In a lathe chuck with a 70 mm through-hole, a draw tube with an M78 x 1.5 outside thread comes from behind and must be coupled to the piston by a ring that can be turned while the piston stands still. Measured back from the piston's inner shoulder, the ring has a chamber 92.4 mm across and 5 mm long, with a 2 mm radius in its front corner, and then a fixed stop ring with an 84.3 mm bore that ends at 26 mm and takes the pull of 63 kN. A wrench turns it from within its bore, and a sprung pin with a 90 degree point, 42 mm off the axis, presses on its front to keep it from working loose; 500 a year are wanted.

The ring must pull hard yet turn freely, so it is a threaded barrel with a collar. It is turned from 42CrMo4 tube and nitrided, because the collar rubs on steel and nitriding distorts the thread little.

The collar is 90 mm across and 4.9 mm thick, for 0.1 mm of play in the chamber. Its 1 mm front chamfer leaves a face 88 mm across, which stays inside the 88.4 mm where the chamber's 2 mm radius begins, even with the ring 0.15 mm off centre. With a 0.5 mm chamfer the collar's edge would meet the radius 0.02 mm short of the shoulder, or 0.05 mm with the ring off centre, and a forward push would rest on that edge. The collar bears on the stop ring with 63,000 N / 780 mm² = 81 MPa. The 84 mm barrel has 0.15 mm of room all round.

The weakest section is the thread relief, 78.4 mm inside and 84 mm outside: 63,000 N / 714 mm² = 88 MPa on average. Behind it run 17.5 mm of thread.

The 10 mm web in front keeps the 70 mm hole and has three wrench slots, 10 mm wide. Twelve conical dimples in the collar take the sprung pin every 30 degrees, or 0.125 mm along the thread.

CAD program (build123d, mm):

```python
"""Threaded ring."""

from build123d import *

MIDWAY = 60
BORE = 70
DRAW_THREAD = 78
RELIEF = 2.5
RING_D = 84
RING_L = 30
RING_WEB = 10
LIP_D = 90
LIP_H = 5
WRENCH_W = 10
LOCK_R = 42
DIMPLES = 12
DIMPLE_D = 3
DOWN = (Align.CENTER, Align.CENTER, Align.MAX)


def turned(*profile):
    """A solid of revolution about z from (diameter, z) corners."""
    with BuildPart() as part:
        with BuildSketch(Plane.XZ):
            Polygon(*[(d / 2, z) for d, z in profile], align=None)
        revolve(axis=Axis.Z)
    return part.part


with BuildPart() as ring:
    # the collar's front chamfer clears the radius in the chamber's corner
    add(turned((BORE, 0), (LIP_D - 2, 0), (LIP_D, -1), (LIP_D, 0.1 - LIP_H), (RING_D, 0.1 - LIP_H), (RING_D, -RING_L),
               (DRAW_THREAD, -RING_L), (DRAW_THREAD, -RING_WEB - RELIEF), (DRAW_THREAD + 0.4, -RING_WEB - RELIEF),
               (DRAW_THREAD + 0.4, -RING_WEB), (BORE, -RING_WEB)))
    with BuildSketch(), PolarLocations(BORE / 2 - 2, 3, MIDWAY):
        RectangleRounded(WRENCH_W, WRENCH_W, 2.2)
    extrude(amount=-RING_WEB, mode=Mode.SUBTRACT)
    with PolarLocations(LOCK_R, DIMPLES):  # dimples for the lock pin
        Cone(0, DIMPLE_D / 2, DIMPLE_D / 2, align=DOWN, mode=Mode.SUBTRACT)

result = ring.part
```
